Two loudspeakers sit behind the front panel of an inspection robot. Each needs a cover that lets sound out and keeps probing objects off the cone.

- The panel is 2 mm thick, with a 43 mm hole for the sound and four 3.4 mm holes on a 51 mm circle.
- The speaker's 1.5 mm flange lies behind the panel. Four M3 x 8 screws come from inside, through flange and panel, and must hold speaker and cover together.
- No screw may show in front.
- Wires of 2.5 mm and thicker must not pass.
- The cover stands in a recess with 76 mm of free width, and may rise 15 mm.
- People brush against it. Indoor air, occasional drips.
- Needed: 400 a year.

The screws enter from behind by 8 - 3.5 = 4.5 mm, so the cover needs blind threads and a thick rim. I make it a shallow cup, 58 mm across and 9 mm high. The M3 threads are 5.5 mm deep. With the drill's run-out and point, they end 1.25 mm under the front face, so nothing shows.

The rim is 7 mm wide to hold those threads. Inside it the face is thinned to 2 mm and has 91 holes of 2 mm, which stop a 2.5 mm wire. Together they open 286 mm², about a fifth of the 44 mm face. Rings 4.1 mm apart leave 2.1 mm of metal between holes.

6061 turns and taps cleanly. The holes are drilled on the mill, and tumbling and powder take the edge off for hands.

The model, in FreeCAD:

```python
"""Grille."""

import math

import FreeCAD as App
import Part
from FreeCAD import Vector

PITCH = {2: 0.4, 2.5: 0.45, 3: 0.5, 4: 0.7, 5: 0.8, 6: 1, 8: 1.25, 10: 1.5, 12: 1.75}
GRILLE_TAP = 5.5
GRILLE_D = 58
GRILLE_T = 9
GRILLE_PCD = 51
GRILLE_RING = 4.1
GRILLE_HOLE = 2
UP, DOWN = Vector(0, 0, 1), Vector(0, 0, -1)


def ring(d, count, z=0, start=45):
    angles = [math.radians(start + k * 360 / count) for k in range(count)]
    return [Vector(d / 2 * math.cos(a), d / 2 * math.sin(a), z) for a in angles]


def hole(part, places, d, depth, way=DOWN):
    return part.cut([Part.makeCylinder(d / 2, depth, p, way) for p in places])


def drilled(part, places, d, depth, way=DOWN):
    """A blind hole that ends in the point of a 118 degree drill."""
    part = hole(part, places, d, depth, way)
    return part.cut([Part.makeCone(d / 2, 0, 0.3 * d, p + way * depth, way) for p in places])


def tapped(part, places, m, depth, way=DOWN):
    """A blind thread, drilled three pitches deeper."""
    part = hole(part, places, m, depth, way)
    return drilled(part, places, m - PITCH[m], depth + 3 * PITCH[m], way)


GRILLE_PATTERN = [Vector(0, 0, GRILLE_T)]
for k in range(1, 6):
    GRILLE_PATTERN += ring(2 * k * GRILLE_RING, 6 * k, GRILLE_T, start=0)

room = GRILLE_PCD / 2 - 3.5
grille = Part.makeCylinder(GRILLE_D / 2, GRILLE_T)
rim = [e for e in grille.Edges if e.BoundBox.ZMin > GRILLE_T - 0.1]
grille = grille.makeChamfer(1.5, rim)
grille = grille.cut(Part.makeCylinder(room, GRILLE_T - 2))
grille = hole(grille, GRILLE_PATTERN, GRILLE_HOLE, 2)
grille = tapped(grille, ring(GRILLE_PCD, 4), 3, GRILLE_TAP, UP)

result = grille.removeSplitter()
Part.show(result)
```
